A sliding pane hangs on two ropes, each running over two sheaves. Every sheave turns on an M6 bolt that sticks out of a 1.5 mm sheet steel wall. The wall is too thin for the bolt's bending moment; this part backs it up.

It lies on the wall's hidden side, with the bolt's axis as datum. The bolt screws into an M6 weld nut to DIN 929, 11 mm across flats, on the part's far side. The nut's pilot, 8 mm in diameter, sits in the part's hole. The sheave's middle is 33 mm from the wall's near face, so 34.5 mm from the part.

The wall is flat up to 31.5 mm above the axis. At the rear sheaves it ends 20 mm behind the axis. At the front sheaves it ends 9 mm ahead of it, where a post's sheet continues in the same plane.

The pane pulls with 115 N. If one rope fails, the other turns that pull through up to a right angle: 115 x 1.414 = 163 N on the axle. Dry indoor air. Four per cabinet, 1200 a year.

The axle brings 163 x 34.5 = 5600 N mm to the wall. Through the nut alone, 11 mm wide, that would press on the sheet with 5600 / 11 = 510 N at each edge. Over a pad 40 mm wide it is 140 N.

The pad is 60 x 40 mm with 3 mm corners, long side upright. That leaves 1.5 mm to the bend above and ends flush with the wall behind the rear axles. At the front it reaches 11 mm past the seam onto the post's sheet, and so supports a hole that is only 9 mm from the wall's edge.

It is 3 mm S235, laser cut and welded on. Half the moment goes to each side of the 8 mm hole: 2800 / (32 x 3² / 6) = 58 MPa, even if all of it bends the pad lengthwise. At 1.5 mm the same width would see four times that.

The pad's hole is 8 mm, to take the nut's pilot. At 6.5 mm, like the wall's own hole, it would be 1.5 mm too small, and the nut couldn't seat to be welded. It is cut to +0.2/0, so that the pilot always enters.

The nut's thread is masked when the wall is powder coated.

The model, in FreeCAD:

```python
"""Axle pad."""

import FreeCAD as App
import Part
from FreeCAD import Vector

AXLE_PAD = (60, 40, 3)

w, h, t = AXLE_PAD
r = 3
d = 8  # takes the weld nut's pilot, +0.2/0

flat = Part.makeBox(w, h, t, Vector(-w / 2, -h / 2, 0))
corners = [e for e in flat.Edges if e.BoundBox.ZLength > t / 2]
flat = flat.makeFillet(r, corners)

bore = Part.makeCylinder(d / 2, 3 * t, Vector(0, 0, -t))
result = flat.cut(bore)
Part.show(result)
```
